This is the frame of one-handed grass shears, and the palm rests on it. Datum: centre of its front face, x back along the head's swivel axis, y up to the palm.

- Head: its acetal tube, 24.4 mm across and 21.6 mm long, turns 180° inside. It must click into nine notches, 0.7 mm deep, that end at x = 19.5. A 2 mm cross pin in the tube's groove at x = 7.5 keeps it in. An end rib, 2.4 mm long, needs a stop.
- Lever: 16 mm hub on a 4.8 mm pin at (26, 27); swings 19.5° and needs both stops.
- Thumb slide: 13.6 mm wide, legs 10 mm across, travels 6 mm at 45° near (31, 65).
- Fingers pull at y = 19; the palm may be 75 mm away at most.

A jammed twig puts 630 N on the lever's pin. Expect rain, soil and sun. We need 100,000 a year at low cost.

One moulding has to be frame, bearing and click spring, so I use PA6-GF30, which is stiff and still springs. Grip and neck form a channel with 2.6 mm walls, open underneath. The grip's core draws out that way, and so does dirt. The neck's room runs forward over the barrel, which bars the way down, so the mould needs a second core there that slides out to the back.

The crest reaches y = 87, which gives a reach of 68 mm. The barrel leaves 0.15 mm a side round the tube. A tongue cut out of its underside, 12.3 mm long and tapering from 1.8 to 1.1 mm, carries the tooth; lifting 0.7 mm strains it by about 1.4%. A low wall at the barrel's end meets the tube's rib.

The lever stops on the barrel's end when open and on a shelf in the neck when shut. At the pin each wall is 1.8 mm thick under its recess: 315 N / (4.8 x 1.8 mm) is 36 MPa. The slide gets a flat track 14 mm wide, with a slot for its legs. A blind hole takes the cross pin.

CAD program (CadQuery, mm):

```python
"""Body."""

import cadquery as cq
from math import acos, atan2, cos, degrees, dist, radians, sin, tan

PLAY = 0.2
DRAFT = 0.6
SLOPE = tan(radians(DRAFT))
WALL, EDGE_R = 2.6, 0.8
BOX_R, BOX_L, BOX_FOOT, BOX_FRONT = 16.5, 36, -16, 4.2
BOX_WALL, BOX_LIP, BOX_CORNERS, FLANGE_Y = 2.4, 1.8, (1.5, 3), -8.5
BARREL_L, BELLY_Y, BELLY_R, BELLY_W = 24.5, -14.7, 25, 22
TONGUE_W, TONGUE_ROOT, TONGUE_GAP = 11, 7, 2.8
NECK_HALF, NECK_LEAN, WIDEST_X = 12.8, 3.9, 85
SHOULDER_AT, SHOULDER_R, SHOULDER_EDGE = (106, -10.5), 108, 1.6
RIM = [(32.5, 10), (36.6, 19.5), (41, 27), (48.2, 36.5), (58, 46), (70.5, 54.8), (84, 61.8), (97, 66.6), (122, 73), (140, 78)]
PEAK_X, RIM_R = 44, 1.2
GRIP = [  # x, crest outside, roof inside, corner radius
    (52, 72, 69, 3.3), (62, 70.3, 67.5, 4.8), (74, 72.8, 69.9, 6), (87, 79, 76, 6.4), (100, 83.6, 80.8, 7),
    (112, 86, 83.2, 7.3), (122, 86.6, 83.8, 7.4), (128, 85.6, 82.7, 7.4), (133, 82.8, 79.3, 7.4), (136.5, 79.3, 75, 7.4),
    (138.5, 76, 71.5, 7.4)]
RIB_AT, RIB_T = (122, 76), 2
SHELF_Y, SHELF_T = 48.5, 3
HINGE = (26, 27)
RIVET_GRIP = 20.8
PIN_WASHER = (3.2, 7, 0.5)  # bore, outside, thickness of ISO 7089 M3
PIN_SEAT_D = 4.85
TUBE_R = 12.2
TUBE_FLOOR = 19.5
KEEPER_X, KEEPER_Y, KEEPER_Z, KEEPER_D, KEEPER_L = 7.5, 11.7, -11, 2, 20  # spring pin ISO 8752 in a groove round the tube
BORE_R = TUBE_R + 0.15
STOP_X = 22
STOP_HALF = 5.5
TONGUE_END, TONGUE_Y = TUBE_FLOOR - PLAY, -TUBE_R - 0.25
TONGUE_T = (1.7, 0.9)  # at root and tip, before draft
NOTCH_R, NOTCH_W, NOTCH_L, FLANK = TUBE_R - 0.9, 1.2, 5, 45
STROKE = 9
BALL_X = -24.5
WEB_FRONT = [(38, -1), (28.5, 7), (26, 23), (25, 29), (32.4, 50.5), (40, 50.5), (49, 41.5), (49, 39), (46, 34)]
CROSS = (33, -1)
ROD_L = dist((BALL_X, 0), CROSS)
SLIDE_ANGLE = 135
SLIDE_TRAVEL, TRACK_DEPTH = 6, 1.4
BUTTON_W = 13.6
LEG_HALF = 9
SLOT_HALF = 5.2
BUMP_X = -4.3
BUMP_H = 0.4
BUMP_FLANK = 30


def lever_swing():
    """Degrees that the lever turns while the rod draws the plunger through its stroke."""
    ball, crank = (BALL_X + STROKE, 0), dist(HINGE, CROSS)
    reach = dist(HINGE, ball)
    shut = atan2(-HINGE[1], ball[0] - HINGE[0]) + acos((crank**2 + reach**2 - ROD_L**2) / (2 * crank * reach))
    return degrees(shut - atan2(CROSS[1] - HINGE[1], CROSS[0] - HINGE[0]))


SWING = lever_swing()
SLIDE_AT = (cq.Location((*SHOULDER_AT, 0), (0, 0, 1), SLIDE_ANGLE - 90)
            * cq.Location((0, SHOULDER_R - TRACK_DEPTH, 0)))


def block(x, y, z):
    """A box between two limits on each axis."""
    return cq.Workplane(origin=(x[0], y[0], z[0])).box(x[1] - x[0], y[1] - y[0], z[1] - z[0], centered=False)


def turned(*corners):
    """A profile of (x, radius) corners, revolved about X."""
    return cq.Workplane().polyline(corners).close().revolve(360, (0, 0, 0), (1, 0, 0))


def channel(wall):
    """Neck and grip before their rim is cut; with a wall, the room inside them."""
    lean = tan(radians(NECK_LEAN))
    part = cq.Workplane(origin=(*SHOULDER_AT, -30)).circle(SHOULDER_R - wall).extrude(60)
    for side in (1, -1):
        flank = cq.Plane((0, 0, side * (NECK_HALF - wall)), normal=(SLOPE, -lean, -side))
        part = part.intersect(cq.Workplane(flank).rect(600, 600).extrude(100))
    part = part.edges("%ELLIPSE").fillet(0.5 if wall else SHOULDER_EDGE)
    part = part.intersect(block((-5, PEAK_X), (BOX_FOOT, 100), (-20, 20)))
    sections = [part.faces(">X").val().outerWire()]
    for x, crest, roof, radius in GRIP:
        wide = NECK_HALF - wall + SLOPE * (WIDEST_X - abs(x - WIDEST_X))
        half = [(y, wide - y * lean) for y in (crest + (roof - crest) * wall / WALL, BOX_FOOT)]
        section = cq.Wire.makePolygon(half + [(y, -z) for y, z in half[::-1]], close=True)
        section = section.fillet2D(radius - wall, [v for v in section.Vertices() if v.Center().x > 0])
        sections.append(section.moved(cq.Location(cq.Plane.named("YZ", (x, 0, 0)))))
    return part.union(cq.Solid.makeLoft(sections))


def neck():
    """Neck and grip, cut to their rim."""
    part = (
        cq.Workplane()
        .spline(RIM)
        .lineTo(RIM[-1][0], 100)
        .lineTo(0, 100)
        .lineTo(0, RIM[0][1])
        .close()
        .extrude(BOX_R)
        .mirror("XY", union=True)
        .intersect(channel(0))
    )
    part = part.faces("%EXTRUSION").edges().sort(lambda e: e.Center().y)[1:].fillet(RIM_R)
    return part.cut(cq.Workplane("YZ", origin=(-50, 0, 0)).circle(BOX_R - 1).extrude(100))


def detent(low, high, play):
    """The slide's two bumps, or with play their notches; they slant, to draw with the body's mould."""
    crest, rise = SLOT_HALF + BUMP_H + play, BUMP_H + PLAY
    run = 0.2 + rise / tan(radians(BUMP_FLANK))
    half = [(-run, crest - rise), (-0.2, crest), (0.2, crest), (run, crest - rise)]
    profile = (
        cq.Workplane("XZ", origin=(BUMP_X + low, low, 0))
        .polyline(half + [(-x, -z) for x, z in half])
        .close()
        .val()
    )
    return cq.Workplane(obj=cq.Solid.extrudeLinear(profile, [], cq.Vector(high - low, high - low, 0)))


def neck_room():
    """The channel's inside, with a rib near its end, the shelf that stops the lever, and the track and slot of the lock slide."""
    part = (
        channel(WALL)
        .cut(turned((0, 0), (BARREL_L, 0), (BARREL_L, BORE_R + WALL - 0.3), (0, BORE_R + WALL)))
        .cut(block((-5, BARREL_L + 1), (-20, 11), (-20, 20)))
        .cut(block((-5, KEEPER_X + WALL), (0, KEEPER_Y + KEEPER_D), (-20, 20)))
    )
    rib = (
        cq.Workplane(origin=(*RIB_AT, -10))
        .placeSketch(cq.Sketch().trapezoid(RIB_T, 20, 89, angle=180))
        .extrude(20)
    )
    shelf = (
        cq.Workplane(origin=(HINGE[0], SHELF_Y, -10))
        .placeSketch(cq.Sketch().trapezoid(SHELF_T, 24, 89, angle=-90))
        .extrude(20)
    )
    web = (
        cq.Workplane(origin=(0, 0, -10))
        .polyline(WEB_FRONT)
        .close()
        .extrude(20)
        .rotate((*HINGE, 0), (*HINGE, 1), SWING)
    )
    part = part.cut(rib).cut(shelf.cut(web))

    notches = detent(-WALL, 0, 0.04)
    track = (
        block((-25, 25), (0, 5), (-BUTTON_W / 2 - PLAY, BUTTON_W / 2 + PLAY))
        .union(block((-LEG_HALF - SLIDE_TRAVEL, LEG_HALF), (-WALL, 0), (-SLOT_HALF, SLOT_HALF)))
        .union(notches)
        .union(notches.translate((-SLIDE_TRAVEL, 0, 0)))
    )
    above = block((-40, 40), (-WALL, 5), (-20, 20))
    return part.cut(above.val().moved(SLIDE_AT)).union(track.val().moved(SLIDE_AT))


def arch(radius, foot, flare):
    """A half round on two sides that run down to y = foot, widening by flare degrees."""
    y, z = radius * sin(radians(flare)), radius * cos(radians(flare))
    wide = z + (y - foot) * tan(radians(flare))
    return (
        cq.Workplane("YZ")
        .moveTo(y, z)
        .threePointArc((radius, 0), (y, -z))
        .lineTo(foot, -wide)
        .lineTo(foot, wide)
        .close()
    )


def box_room():
    """What is open under the box: a pocket on each side of the barrel's belly, and the room behind it."""
    pockets = (
        cq.Workplane(origin=(BOX_FRONT + BOX_L / 2, FLANGE_Y - 5, -BOX_R))
        .placeSketch(cq.Sketch().trapezoid(BOX_L, 10, 89))
        .extrude(2 * BOX_R)
    )
    belly_sides = (
        cq.Workplane("YZ")
        .placeSketch(cq.Sketch().trapezoid(BELLY_W, 30, 89, angle=90))
        .extrude(BARREL_L + 1)
    )
    belly = (
        cq.Workplane("YZ", origin=(0, BELLY_Y + BELLY_R, 0))
        .circle(BELLY_R)
        .extrude(BARREL_L + 1)
        .intersect(belly_sides)
    )
    length = BOX_L - BARREL_L - BOX_LIP
    behind = (
        cq.Workplane(origin=(BARREL_L - 0.15 + length / 2, BOX_FOOT - 1 + BOX_R, -BOX_R))
        .placeSketch(cq.Sketch().trapezoid(length, 2 * BOX_R, 89))
        .extrude(2 * BOX_R)
    )
    inside = arch(BOX_R - BOX_WALL, BOX_FOOT - 1, 1).extrude(BOX_L + 1)
    return pockets.cut(belly).union(behind).intersect(inside)


def index_section(play):
    """Cross-section of a notch in the tube, on its -Y side; with play, of the tooth in it."""
    foot, top = NOTCH_W / 2 - play, NOTCH_W / 2 - play + 1.4 / tan(radians(FLANK))
    corners = [(-NOTCH_R - play, foot), (-NOTCH_R - play - 1.4, top)]
    return (
        cq.Workplane("YZ", origin=(TONGUE_END, 0, 0))
        .polyline(corners + [(y, -z) for y, z in corners[::-1]])
        .close()
    )


def barrel_bore():
    """The swivel's bore, flat over the tongue; a low wall stays at its end and limits the turn."""
    end = (
        cq.Workplane("YZ", origin=(STOP_X, 0, 0))
        .circle(BORE_R - STOP_X * SLOPE)
        .extrude(BARREL_L - STOP_X + 0.5)
        .intersect(block((STOP_X - 1, BARREL_L + 1), (-STOP_HALF - 0.02, 20), (-20, 20)))
    )
    flat = (
        cq.Workplane("YZ", origin=(0, TONGUE_Y + 1.5, 0))
        .rect(3, TONGUE_W + TONGUE_GAP - 0.4)
        .extrude(STOP_X, taper=DRAFT)
    )
    return turned((0, 0), (STOP_X, 0), (STOP_X, BORE_R - STOP_X * SLOPE), (0, BORE_R)).union(end).union(flat)


def slit(depth):
    """Outline of the slit round the tongue, which widens by a degree with its depth."""
    grow = depth * tan(radians(1))
    root, tip, end = TONGUE_ROOT - grow, TONGUE_END + 0.1 - grow, STOP_X + grow
    inner, outer = TONGUE_W / 2 - grow, TONGUE_W / 2 + TONGUE_GAP + grow
    half = [(tip, inner), (root, inner), (root, outer), (end, outer)]
    return (
        cq.Sketch()
        .polygon(half + [(x, -z) for x, z in half[::-1]] + half[:1])
        .vertices(">X")
        .fillet(2.5 + grow)
        .reset()
        .vertices("<X")
        .fillet(1 + grow)
        .reset()
    )


body = (
    arch(BOX_R, BOX_FOOT, DRAFT)
    .extrude(BOX_L)
    .edges("|Z and <X")
    .fillet(BOX_CORNERS[0])
    .edges("|Z and >X")
    .fillet(BOX_CORNERS[1])
)
body = body.edges().filter(lambda e: abs(e.Center().z) > 1 or e.Center().y > 0).fillet(EDGE_R)
body = body.cut(box_room()).cut(barrel_bore())

# Spring tongue, tapered to spread its strain; its tooth indexes the head
body = body.cut(
    cq.Workplane("XZ", origin=(0, FLANGE_Y + 1, 0))
    .placeSketch(slit(0), slit(10).moved(cq.Location((0, 0, 10))))
    .loft(ruled=True)
)
body = body.cut(
    cq.Workplane(origin=(0, 0, -(TONGUE_W + TONGUE_GAP) / 2))
    .polyline([(BOX_FRONT + 0.3, BELLY_Y - 0.1), (TONGUE_END + 0.5, BOX_FOOT),
               (TONGUE_END + 0.5, TONGUE_Y - TONGUE_T[1]), (TONGUE_ROOT, TONGUE_Y - TONGUE_T[0])])
    .close()
    .extrude(TONGUE_W + TONGUE_GAP)
)
ramp = (
    cq.Workplane(origin=(TONGUE_END - 2, -NOTCH_R, -5))
    .polyline([(-4, -2), (2, 1), (-4, 1)])
    .close()
    .extrude(10)
)
body = body.union(index_section(0.02).extrude(-NOTCH_L).cut(ramp))

# Neck and grip, the seats of the handle pin, and a blind hole for the pin that keeps the head
body = body.union(neck()).cut(neck_room())
for side in (1, -1):
    seat = cq.Plane((*HINGE, side * (RIVET_GRIP / 2 + 2)), normal=(0, 0, side))
    body = body.copyWorkplane(cq.Workplane(seat)).cboreHole(PIN_SEAT_D, PIN_WASHER[1] + PLAY, 2, 8)
body = body.cut(
    cq.Workplane(origin=(KEEPER_X, KEEPER_Y, KEEPER_Z + KEEPER_L)).circle(KEEPER_D / 2).extrude(-2 * BOX_R)
)

result = body
```
